- Passes the thrust of a ball screw to the cross table that carries a winding machine's column. 30 a year.
- Datums: the table's top, the screw's axis 30 above it, and the face on which the nut's flange seats.
- Ball nut: body 28 in diameter and 32 long; flange 48 wide, 40 high, 10 thick; four M5 screws at 45° on a 38 mm circle.
- Between housing and table lies a shim, nominally 2 mm, ground at assembly until the nut is level with its screw.
- Thrust along the axis, either way: 1400 N rated, 4200 N at peak.
- The fitter aligns the housing sideways with the screw in place. After that it must never shift.
- Room: key holes in the table, which must stay open, begin 49 behind the flange's seat.

The housing must first be movable, for alignment, and then hold 4200 N without creeping. It is milled from S235 bar. The 28 mm seat is bored in the set-up that cuts the sole, 28 below the axis, which leaves 2 mm for the shim.

The body is 52 wide and 40 long, so it holds the nut over its whole 32 mm and stays 9 mm clear of the key holes. Two ears, 12 thick, take four M6 screws 40 from the axis, where a key reaches them beside the ball screw. Holes of 6.6 give 0.3 of shift each way.

At peak the thrust tips the housing about its edge, and the two far screws take 4200 x 28 / 33 / 2 = 1.8 kN each.

Once it is aligned, a 6 mm dowel goes through each ear. Even without friction, the two see only 4200 / (2 x 28.3) = 74 MPa in shear.

CAD program (CadQuery, mm):

```python
"""X nut housing. Its origin lies on the screw's axis, in the flange's seat; y points up, and the body lies toward -z."""

import math
import cadquery as cq


def pair(half, middle=0):
    return (middle - half, middle + half)


PITCH = {3: 0.5, 4: 0.7, 5: 0.8, 6: 1, 8: 1.25, 10: 1.5, 12: 1.75, 16: 2}
CORE = {3: 2.5, 4: 3.3, 5: 4.2, 6: 5, 8: 6.8, 10: 8.5, 12: 10.2, 16: 14}
CLEARANCE = {3: 3.4, 4: 4.5, 5: 5.5, 6: 6.6, 8: 9, 10: 11, 12: 13.5}
DRILL_POINT = 140
FRAME_TOP = 745
PAD_T = 15
BED_T = 30
BED_UNDER = FRAME_TOP + PAD_T
BED_TOP = BED_UNDER + BED_T
BLOCK_H = 30
SLIDE_T = 20
SADDLE_TOP = BED_TOP + BLOCK_H + SLIDE_T
TABLE_TOP = SADDLE_TOP + BLOCK_H + SLIDE_T
NUT_D = 28
NUT_CIRCLE = 38
NUT_HOUSING = (52, 40)
BRACKET_FOOT_T = 12
X_AXIS_H = 80
X_NUT_SCREWS = (pair(13), pair(40))
NUT_SHIM_T = 2
EAR_EDGE = 8
EAR_R = 8.5
DOWEL = (6, 24)


def tap(size, depth):
    """A blind tapped hole from the origin along -z, drilled three pitches deeper."""
    core = CORE[size] / 2
    drilled = depth + 3 * PITCH[size]
    point = core / math.tan(math.radians(DRILL_POINT / 2))
    return (
        cq.Workplane("XZ")
        .polyline([
            (0, 0),
            (size / 2, 0),
            (size / 2, -depth),
            (core, -depth),
            (core, -drilled),
            (0, -drilled - point),
        ])
        .close()
        .revolve(360, (0, 0), (0, 1))
    )


def footed(half, top, height, screw, length):
    """A block with two ears, whose screws can be eased while the ball screw is in."""
    ear = BRACKET_FOOT_T - height
    right = [(screw + EAR_EDGE, -height), (screw + EAR_EDGE, ear), (half, ear), (half, top)]
    left = [(-x, y) for x, y in reversed(right)]
    return (
        cq.Workplane("XY")
        .polyline(right + left)
        .close()
        .extrude(-length)
        .edges("|Z")
        .edges(cq.selectors.BoxSelector((-half - 1, ear - 1, -length), (half + 1, ear + 1, 0)))
        .fillet(EAR_R)
        .edges("|Z and >Y")
        .fillet(3)
    )


X_NUT_H = SADDLE_TOP + X_AXIS_H - TABLE_TOP - NUT_SHIM_T

(wide, long), (along, across) = NUT_HOUSING, X_NUT_SCREWS
piece = footed(wide / 2, 20, X_NUT_H, across[1], long)

# the ball nut's seat and the threads for its flange
bore = cq.Workplane("XY").circle(NUT_D / 2).extrude(-long)
taps = (
    cq.Workplane("XY")
    .polarArray(NUT_CIRCLE / 2, 45, 360, 4)
    .eachpoint(tap(5, 12).val())
)
piece = piece.cut(bore).cut(taps)

foot = cq.Workplane("XZ", origin=(0, -X_NUT_H, -long / 2))
screws = (
    foot.pushPoints([(x, z) for x in across for z in along])
    .circle(CLEARANCE[6] / 2)
    .extrude(-BRACKET_FOOT_T)
)
dowels = (
    foot.pushPoints([(x, 0) for x in across])
    .circle(DOWEL[0] / 2)
    .extrude(-BRACKET_FOOT_T)
)

result = piece.cut(screws).cut(dowels)
```
